A robot's cast aluminium arm is bolted to its shoulder reducer, and the bolt heads would sink into the casting. Please design what goes between.

The bolts are M10, class 12.9, tightened to 38 kN, with 16 mm heads. There are 15 on a 152 mm circle, in three groups of five. Within a group they stand 14.5° apart; the groups' middles are 120° apart. The arm has 11 mm holes and yields at 165 MPa. Its faced seat is 176 mm across and flat, with a grease plug in the centre that must stay within reach.

The bolts are 45 mm long, pass through 22 mm of arm, and need 15 mm of thread in the reducer, so you have 8 mm of height at most. Yearly need: 800.

A bare head bears on 106 mm² round its hole: 38,000 / 106 = 358 MPa, twice what the arm stands. One ring under all the heads spreads that better than 15 loose washers, which would overlap at this spacing if they were made wide enough.

The ring is 174 mm outside and 128 inside, so 23 mm wide and centred near the bolt circle. Neighbouring bolts are 19 mm apart, so each has about 19 × 23 − 95 = 340 mm² of arm under it, or 110 MPa. That is below yield.

It is 6.35 mm thick, stiff enough to carry the load sideways between heads and inside the 8 mm allowed. The 358 MPa under the heads is about the yield of S355, which the steel stands there because the ring round each head holds it in. The part is flat, so it is laser cut with its fifteen 11 mm holes, and painted except on its bearing faces.

The part in FreeCAD (millimetres):

```python
"""J2 pressure ring."""

import math
import FreeCAD as App
import Part
from FreeCAD import Vector


def polar(r, angle, centre=(0, 0)):
    return centre[0] + r * math.cos(math.radians(angle)), centre[1] + r * math.sin(math.radians(angle))


CLEAR = {3: 3.4, 4: 4.5, 5: 5.5, 6: 6.6, 8: 9, 10: 11, 12: 13.5, 16: 18}
BRACKET_PLATE = 6.35
CRANK_ANGLES = (30, 150, 270)  # the output bolts stand in three groups between the cranks
out_points = [polar(76, a + 60 + 14.5 * k) for a in CRANK_ANGLES for k in range(-2, 3)]
J2_OUTPUT_BOLTS = [(u, -v) for u, v in out_points]

piece = Part.makeCylinder(174 / 2, BRACKET_PLATE)
window = Part.makeCylinder(128 / 2, BRACKET_PLATE + 2, Vector(0, 0, -1))
holes = [Part.makeCylinder(CLEAR[10] / 2, BRACKET_PLATE + 2, Vector(u, v, -1)) for u, v in J2_OUTPUT_BOLTS]

result = piece.cut([window, *holes])
Part.show(result)
```
